A key switch's rotor turns from OFF to ON with its return spring idle; from ON to START the spring must wind. The lever makes that change. It rides on the rotor's hub, 12.3 mm in diameter, and swings with it until the housing stops it.

Zero is the lever's front face; its radial centreline is the reference for the sides.

- On one side, 1.5 mm from the centreline: the rotor's dog, radius 9.3 to 11.9, and at ON the housing's stop, from radius 12.6 outward. Both extend ahead of and behind the lever.
- On the other side: the spring's leg, 1.1 mm wire, centred 0.6 mm ahead of zero and reaching radius 15.

The spring's torque is up to 0.14 N·m. The housing wall is at radius 15.5; 5 mm is free ahead beyond radius 12.5, and 1.2 mm behind zero. 100,000 a year.

The job needs a ring with one arm, so it is blanked from 1 mm mild steel, bent and zinc plated.

The ring has a 12.6 mm bore for the hub and a 17.6 mm outside, 0.5 mm inside the dog. The arm is 3 mm wide, so each side lies on the 1.5 mm line where dog, stop and spring expect it.

A flat arm would miss the spring's leg, which runs just ahead of it. The arm's end is therefore bent forward at radius 13 to 14 and reaches 4 mm ahead of the ring. It catches the leg, and gives the housing's stop a tall face.

At START the stop takes about 143 / 13.3 = 11 N. Even if the arm carried all of that in bending at the ring's edge, 4.5 mm away, the stress would be 49 / 1.5 = 33 MPa.

CAD program (OpenSCAD, mm):

```openscad
// Return lever. Rides on the rotor's hub, sprung against the dog; at ON it meets the housing, and the rotor goes on against the spring.

$fn = 96;

HUB_D = 12.6;
LEVER_D = 17.6;
LEVER_T = 1;
TAB_X = 14;
TAB_W = 3;
TAB_H = 5;

root = TAB_X - 3 * LEVER_T;
inner = TAB_X - LEVER_T;
tip = LEVER_T - TAB_H;

eps = 0.01;

function arc(c, r, from, to, n = $fn / 4) =
    [for (i = [0:n]) let (a = from + (to - from) * i / n) c + r * [cos(a), sin(a)]];

module tab() {
    translate([0, -TAB_W / 2]) square([root + eps, TAB_W]);
}

module lever() {
    linear_extrude(LEVER_T)
        difference() {
            // fillets where the tab leaves the ring
            offset(r = -LEVER_T / 2) offset(delta = LEVER_T / 2)
                union() {
                    circle(d = LEVER_D);
                    tab();
                }
            circle(d = HUB_D);
        }
}

// the tab's end, bent forward
module tab_end() {
    bend = [inner - LEVER_T, -LEVER_T];
    rotate([90, 0, 0])
        linear_extrude(TAB_W, center = true)
            polygon(concat(
                [[root, 0]],
                arc(bend, LEVER_T, 90, 0),
                [[inner, tip], [TAB_X, tip]],
                arc(bend, 2 * LEVER_T, 0, 90),
                [[root, LEVER_T]]
            ));
}

union() {
    lever();
    tab_end();
}
```
